The front lift of a slope mower swings on two pivots, one a side, through 56 degrees. Each needs a hub in the lift arm that turns on a fixed 25 mm pin.

Measured along the pin from the hull's face:

- a second fixed face at 61.7 mm; the hub runs between the two;
- the arm is a pair of 9.5 mm plates, at 5.1 to 14.6 mm and 46.7 to 56.2 mm. Their ends are rounded at 42 mm from the pin's axis;
- grease leaves the pin at 31 mm;
- the machine's standard bush is 25 × 28 × 25 mm.

Loads on each hub: up to 24.5 kN across the pin, when the lift cylinder pulls at its relief pressure, and 2.7 kN along it from a 330 kg tool on a 55 degree side slope. Dust and wet chaff get everywhere. Sixty a year.

The hub is a plain thick tube, turned from S355 so that it welds to the arm plates. It is 60.7 mm long and has 0.5 mm of play at each end.

It stands about 5 mm proud of both plates, which gives room for a weld all round. The outside is 57 mm, leaving 13 mm of plate beyond it. The wall of 14.5 mm keeps its shape under the welds, but not to a bush's tolerance, so the 28 mm bore is finished after welding.

One bush goes in from each end, 1 mm below the face. Between them stays a ring of about 9 mm, just where the grease comes out, and it feeds both. They see 24,500 / (2 × 25 × 25) = 20 MPa. The end faces take the 2.7 kN side push at under 2 MPa. Chamfers of 1 mm lead the bushes in.

The part in build123d (millimetres):

```python
"""Arm boss: the hub in the lift arm. z runs along the pin from the hub's middle, which lies 30.8 mm from the hull's face."""

import math
from functools import cache
from build123d import *

T6 = 6.35
BUSH_D = 28
HULL_IN = 248
HULL_OUT = HULL_IN + T6
HORN_IN = 316
ARM_BOSS_D = 57


def outline(corners):
    """A face from its corners, each with a radius if it has one."""
    points, runs = [Vector(c[0], c[1]) for c in corners], []
    for k, (p, corner) in enumerate(zip(points, corners)):
        a, b = (points[k - 1] - p).normalized(), (points[(k + 1) % len(points)] - p).normalized()
        half = math.radians(a.get_angle(b)) / 2
        r = corner[2] if len(corner) > 2 else 0
        runs.append([p + a * (r / math.tan(half)), p + (a + b).normalized() * (r / math.sin(half) - r), p + b * (r / math.tan(half))] if r else [p])
    edges = []
    for run, following in zip(runs, runs[1:] + runs[:1]):
        edges += [Edge.make_three_point_arc(*run)] if len(run) == 3 else []
        edges += [Edge.make_line(run[-1], following[0])] if (run[-1] - following[0]).length > 1e-6 else []
    face = Face(Wire(edges))
    return face if face.normal_at().Z > 0 else -face


def turned(section):
    """A body of revolution about z from the corners (diameter, z) or (diameter, z, chamfer) of its section."""
    points, cut = [Vector(c[0] / 2, c[1]) for c in section], []
    for k, (p, corner) in enumerate(zip(points, section)):
        ways = points[k - 1] - p, points[(k + 1) % len(points)] - p
        cut += [p + way.normalized() * corner[2] for way in ways] if len(corner) > 2 else [p]
    with BuildPart() as part:
        with BuildSketch(Plane.XZ):
            add(outline([(p.X, p.Y) for p in cut]))
        revolve(axis=Axis.Z)
    return part.part


def bushed_boss(d, long):
    return turned([(BUSH_D, -long / 2, 1), (d, -long / 2, 1), (d, long / 2, 1), (BUSH_D, long / 2, 1)])


@cache
def make_arm_boss():
    return bushed_boss(ARM_BOSS_D, HORN_IN - HULL_OUT - 1)


result = make_arm_boss()
```
